Two of a toy quadcopter's four rotors turn anticlockwise seen from above. Design their propeller.

- Lift: 0.22 N in hover, with bursts of about 0.38 N.
- The motor gives 1.1 mN m continuously and 1.75 mN m in bursts, at up to 34,500 rpm. Hover should need about 26,000 rpm.
- It drives a plain steel shaft, 1 mm in diameter. From the shaft's tip (datum), the motor's holder begins 4 mm below, and a finger guard hangs 5.5 mm above at its lowest.
- The duct is 62 mm across; knocks can push its rim in by 2 mm.
- A customer's repair desk pulls it off and presses on a new one, without glue.
- It hits walls and furniture.
- Plastic thinner than 0.75 mm doesn't fill.
- 200,000 a year.

A propeller that hits furniture should bend, so it is moulded in polypropylene. At 54.8 mm across it leaves 3.6 mm to the duct, more than a knock takes up.

The pitch is 22 mm a turn, which at 26,000 rpm is 9.5 m/s, enough above the 6 m/s that hover draws through the disc. Six percent of camber adds lift at small angles. The blade is 0.75 mm thick, the thinnest that fills, and thickens toward the root.

At 34,500 rpm a 0.1 g blade with its centre 15 mm out pulls with about 20 N. Over some 3 mm² of root that is 6 to 7 MPa, which polypropylene bears easily.

The hub grips the shaft over about 3 mm on three lands that leave 0.9 mm between them for the 1 mm steel. They crush as it goes on, so small errors in the bore don't loosen it. The hub's foot stays 0.7 mm above the motor's holder.

CAD program (CadQuery, mm):

```python
"""Propeller CCW. The origin lies on the shaft's axis, 0.1 mm above the shaft's tip; +z is up."""

from math import atan2, cos, degrees, pi, radians, tan
import cadquery as cq

CRUSH, RELIEF = 0.1, 0.06  # how far the lands of a press fit stand into the shaft (half of it in this hub), and the bore between them clear of it
BLADE_PLAN = [(0.8, 3), (3, 3.6), (5.5, 5.2), (8, 6.4), (11, 7.3), (14, 7.6), (17, 7.5), (20, 7), (22.5, 6.3), (24.7, 5.2), (26.4, 3.7), (27.4, 1.6)]
BLADE_PITCH, ROOT_ANGLE, ROOT_TWIST, BLADE_CAMBER = 22, 26, 7, 0.06  # mm a turn, degrees, degrees a mm, share of the chord
BLADE_T, ROOT_T, ROOT_TAPER = 0.75, 1.1, 0.03  # the thinnest blade that fills, and its stouter root, which loses so much a mm
BLADE_FORM = [0, 0.7, 0.97, 1, 1, 0.98, 0.85, 0.4, 0]  # share of the thickness from nose to tail, at stations that crowd toward both
BLADE = [(r, width, max(BLADE_T, ROOT_T - ROOT_TAPER * r), min(degrees(atan2(BLADE_PITCH, 2 * pi * r)), ROOT_ANGLE, ROOT_TWIST * r)) for r, width in BLADE_PLAN]
HUB_D, HUB_Z = 4.4, (-3.4, 2.5)
SHAFT_D = 1
SHAFT_L = 4.9
MOTOR_Z = -5


def turned(profile):
    """A profile of (radius, z) revolved about an upright axis."""
    return cq.Workplane("XZ").polyline(profile).close().revolve(360, (0, 0, 0), (0, 1, 0))


def seat(z0, z1, d, crush=CRUSH):
    """A straight bore for a shaft of diameter d: clear all round but for three lands, which the shaft crushes."""
    r = d / 2 + RELIEF
    plane = cq.Workplane("XY", origin=(0, 0, z0))
    lands = plane.polygon(3, 2 * (d / 2 - crush) / cos(pi / 3)).extrude(z1 - z0)
    bore = plane.circle(r).extrude(z1 - z0).intersect(lands)
    return bore.union(turned([(0, z0), (r + 0.15, z0), (d / 2 - crush - 0.05, z0 + 0.45), (0, z0 + 0.45)]))


def mean_line(r, width, angle, along):
    """A point of the cambered chord; along runs from 1 at the blade's nose to -1 at its tail."""
    return cq.Vector(r, along * width / 2, along * width / 2 * tan(radians(angle)) + BLADE_CAMBER * width * (1 - along ** 2))


def blade_section(r, width, thick, angle):
    """An undercambered section with a round nose and a tail that tapers to an edge."""
    last = len(BLADE_FORM) - 1
    points = []
    for k in range(last // 2, last // 2 + 2 * last):
        station = min(k % (2 * last), -k % (2 * last))
        half = BLADE_FORM[station] * thick / 2 / cos(radians(angle))
        points.append(mean_line(r, width, angle, cos(pi * k / last)) + cq.Vector(0, 0, half if k % (2 * last) < last else -half))
    return cq.Wire.assembleEdges([cq.Edge.makeSpline(points, periodic=True, parameters=list(range(2 * last + 1)))])


blade = cq.Workplane(obj=cq.Solid.makeLoft([blade_section(*row) for row in BLADE]))

hub = (
    turned([(0, HUB_Z[0]), (HUB_D / 2 - 0.15, HUB_Z[0]), (HUB_D / 2, -1), (HUB_D / 2, HUB_Z[1]), (0, HUB_Z[1])])
    .faces(">Z").edges().fillet(1.4)
)

result = (
    hub
    .union(blade)
    .union(blade.rotate((0, 0, 0), (0, 0, 1), 180))
    .cut(seat(HUB_Z[0], MOTOR_Z + SHAFT_L, SHAFT_D, CRUSH / 2))  # presses on the 1 mm shaft
)
```
